- Top cross member at one end of a cart's open shelf frame. A load tray lies on it.
- It joins two 20 × 20 mm square posts whose outer faces are 430 mm apart, flush with them outside and on top.
- Datum: the middle of its length. The tray is held by an M5 screw at 0, from inside the frame, 10 mm below the top.
- A button plate outside is held by an M4 screw at -145 mm, at the same height.
- The worst load is 490 N, all at mid-length.
- The shelf below needs free height, so the rail may be no more than 25 mm deep.
- Indoors, painted with the frame; 1,200 a year.

With the posts 20 mm wide, 390 mm is left between them. The rail is the same 20 × 20 mm tube, so its faces run flush with theirs and the welds grind flat.

Taken as simply supported, 490 N gives 490 × 390 / 4 = 47.8 N m. Tube with a 1.2 mm wall has a section modulus of about 495 mm³ at the screw hole, so it sees 97 MPa, against 235 for S235. An open angle of that size would twist under the tray's edge.

It is sawn to length and drilled through one wall at a time. The wall would hold only one and a half turns of an M5 thread, so the holes take rivet nuts: 7 mm at the middle of the inner face, 6 mm at -145 on the outer one. Both lie at half height, where bending stress is lowest. They also vent the tube while it is welded shut.

CAD program (CadQuery, mm):

```python
"""Upper end rail."""

import cadquery as cq

WIDTH = 430
SKIN = 1.2
SIDE_X = WIDTH / 2
TUBE, TUBE_R = 20, 2.4
END_RAIL_L = WIDTH - 2 * TUBE
RIVET_NUT = {4: (6, 6.9, 0.5, 10.5, 4.5), 5: (7, 10, 1, 13, 5.5)}  # hole, head, head height, length, thread length
PLATE_W = 80
PLATE_SCREWS = 60
PLATE_X = PLATE_W / 2 - SIDE_X
END_RAIL_HOLES = [(1, PLATE_X + PLATE_SCREWS / 2, RIVET_NUT[4][0]), (-1, 0, RIVET_NUT[5][0])]


def tube(length):
    """Square tube 20 x 20 x 1.2 along Z, about its middle."""
    inner = TUBE - 2 * SKIN
    bore = cq.Workplane("XY").box(inner, inner, length).edges("|Z").fillet(TUBE_R - SKIN)
    return cq.Workplane("XY").box(TUBE, TUBE, length).edges("|Z").fillet(TUBE_R).cut(bore)


length = END_RAIL_L
holes = END_RAIL_HOLES

bar = tube(length)
for face, z, d in holes:
    hole = cq.Workplane("XZ", origin=(0, face * TUBE / 2, z)).circle(d / 2).extrude(face * 2 * SKIN)
    bar = bar.cut(hole)

result = bar
```
